- Moves water through a battery pool cleaner, along its own axis; the jet also pushes the cleaner along.
- Duty: at least 75 L/min against 3.2 kPa at 3,100 rpm, with no more than 0.05 N m from the motor.
- Runs in a round shroud of 45.9 mm bore.
- Shaft: 5 mm, with a flat 2 mm from its centre over a 10 mm seat. An M3 nut and washer clamp from the end.
- Turns one way only: clockwise seen from the nut. The water must flow away from the motor, toward the nut.
- Always wet when running: chlorinated water with fine sand that has passed a 0.18 mm mesh.
- 60,000 a year.

Much water against little pressure suits a propeller. It is moulded in glass-filled polypropylene, which is stiff and takes up almost no water, so the tip gap stays as made.

- **Diameter:** 44 mm in the 45.9 mm shroud, 0.9 mm at the tips, which lets fine sand pass.
- **Pitch:** 32 mm. Without slip it would move 1,425 mm² x 32 mm x 51.7 per second = 141 L/min. At 60 per cent that is 85 L/min, with an estimated 0.047 N m. Both are to be tested, because the torque is close to the limit.
- **Blades:** three, 1.6 mm thick along the axis, each covering 90°. The 30° gaps between them mean that no blade hides another, so two mould halves part without slides. The parting climbs along each blade and slopes down to the next.
- **Hub:** about 11 mm across above the parting and 12 mm under it, and 10 mm long, to fill the shaft's seat. Its bore has a flat that carries the torque.

The part in CadQuery (millimetres):

```python
"""Impeller. Held at 3,100 rpm it takes 0.047 N m and moves 85 L/min against 3.6 kPa; the jet pushes with 2.3 N, for 15 m/min.
The blades do not overlap, so two halves mould it."""

from math import radians, tan
import cadquery as cq

IMPELLER_D = 44
IMPELLER_PITCH = 32
BLADES = 3
BLADE_ARC = 90
SHAFT_D = 5
SHAFT_FLAT = 2


def peg(d, high, draft=0.5):
    """A round boss, d across at its foot; it narrows upward by its draft."""
    return cq.Solid.makeCone(d / 2, d / 2 - high * tan(radians(draft)), high)


def helicoid(arc, pitch, r0, r1, below, above, floor=None):
    """A stretch of a screw surface round the impeller's hub, from below to above its middle."""
    sections = []
    for k in range(7):
        angle = arc * (k / 6 - 0.5)
        z = 5 + pitch * angle / 360
        low = z + below if floor is None else floor
        points = [cq.Vector(r0, 0, low), cq.Vector(r1, 0, low), cq.Vector(r1, 0, z + above), cq.Vector(r0, 0, z + above)]
        sections.append(cq.Wire.makePolygon(points, close=True).rotate(cq.Vector(0, 0, 0), cq.Vector(0, 0, 1), angle))
    return cq.Solid.makeLoft(sections)


def under_blades(r0, r1, floor):
    """What lies under the impeller's parting, which climbs along each blade and slopes down to the next."""
    gap = 360 / BLADES - BLADE_ARC
    climb = helicoid(BLADE_ARC, IMPELLER_PITCH, r0, r1, 0, 0, floor)
    fall = helicoid(gap, -IMPELLER_PITCH * BLADE_ARC / gap, r0, r1, 0, 0, floor)
    return [
        (fall if k % 2 else climb).rotate(cq.Vector(0, 0, 0), cq.Vector(0, 0, 1), 180 * k / BLADES)
        for k in range(2 * BLADES)
    ]


impeller = cq.Workplane(obj=peg(11.2, 10, 0.6))

blade = cq.Workplane(obj=helicoid(BLADE_ARC, IMPELLER_PITCH, 4.5, IMPELLER_D / 2, -0.8, 0.8))
for k in range(BLADES):
    impeller = impeller.union(blade.rotate((0, 0, 0), (0, 0, 1), 360 * k / BLADES))

# under the parting the hub is drafted the other way
first, *others = under_blades(4.5, 7, -1)
impeller = impeller.union(cq.Workplane(obj=first.fuse(*others).intersect(peg(12, 10, -0.6))))

shaft = (
    cq.Sketch()
    .circle(SHAFT_D / 2 + 0.1)
    .push([(SHAFT_FLAT + 2.1, 0)])
    .rect(4, 6, mode="s")
    .reset()
)
bore = cq.Workplane("XY").placeSketch(shaft).extrude(11, taper=0.55)  # runs out past the top

result = impeller.cut(bore)
```
